Between a robot arm's shoulder and elbow joints, this part is the beam that carries everything beyond it, and the wires run inside. At each end it meets an aluminium flange with a spigot 80.8 mm in diameter and 6 mm long; the shoulders of the two flanges face each other 267.7 mm apart, and screws with 7 mm heads on a 100 mm circle must stay reachable from outside. A push at the tool can load it with 220 Nm of bending; a 5 kg payload, 856 mm beyond the tube's middle, may sink by no more than 0.3 mm through the tube's own bending. It works indoors, is often bumped and wiped clean, and 1,500 are made a year.

Stiffness decides the size. The screw heads leave 93 mm free, and a drawn 6061-T6 tube of 86 mm with 3 mm of wall fits inside that. Its second moment is 674,000 mm⁴. The payload bends it with 49 × 0.856 = 42 Nm at mid-length, a tilt of 0.00024 rad, so the load sinks 0.2 mm.

Strength is no concern. At the bored ends, the weakest section, 220 Nm gives 17 MPa. That also allows the flanges to be welded on, although welding softens the alloy nearby.

The tube is faced square to 267.7 mm and bored to 81 mm at both ends, 7 mm deep. This gives the spigots 0.2 mm of play and 1 mm of room beyond their tips, so the flanges seat on the tube's end faces. It is anodised after welding.

CAD program (CadQuery, mm):

```python
"""Upper tube."""

import cadquery as cq

UPPER_ARM = 425
LARGE_SIDE = 70.65  # side branch
EASE = 0.3
UPPER_D = 86
TUBE_WALL = 3
TUBE_NECK = 8
SPIGOT = 18
UPPER_SEAT = 81
UPPER_LENGTH = UPPER_ARM - 2 * (LARGE_SIDE + TUBE_NECK)


def tube_section(d, length, seat, depth):
    """Drawn tube, with both ends bored for their spigots."""
    r, seat_r = d / 2, seat / 2
    bore_r = r - TUBE_WALL
    return (
        cq.Workplane("XZ")
        .polyline([
            (seat_r + EASE, 0),
            (r, 0),
            (r, length),
            (seat_r + EASE, length),
            (seat_r, length - EASE),
            (seat_r, length - depth),
            (bore_r, length - depth - 1),
            (bore_r, depth + 1),
            (seat_r, depth),
            (seat_r, EASE),
        ])
        .close()
    )


section = tube_section(UPPER_D, UPPER_LENGTH, UPPER_SEAT, SPIGOT / 3 + 1)

result = section.revolve(360, (0, 0, 0), (0, 1, 0))
```
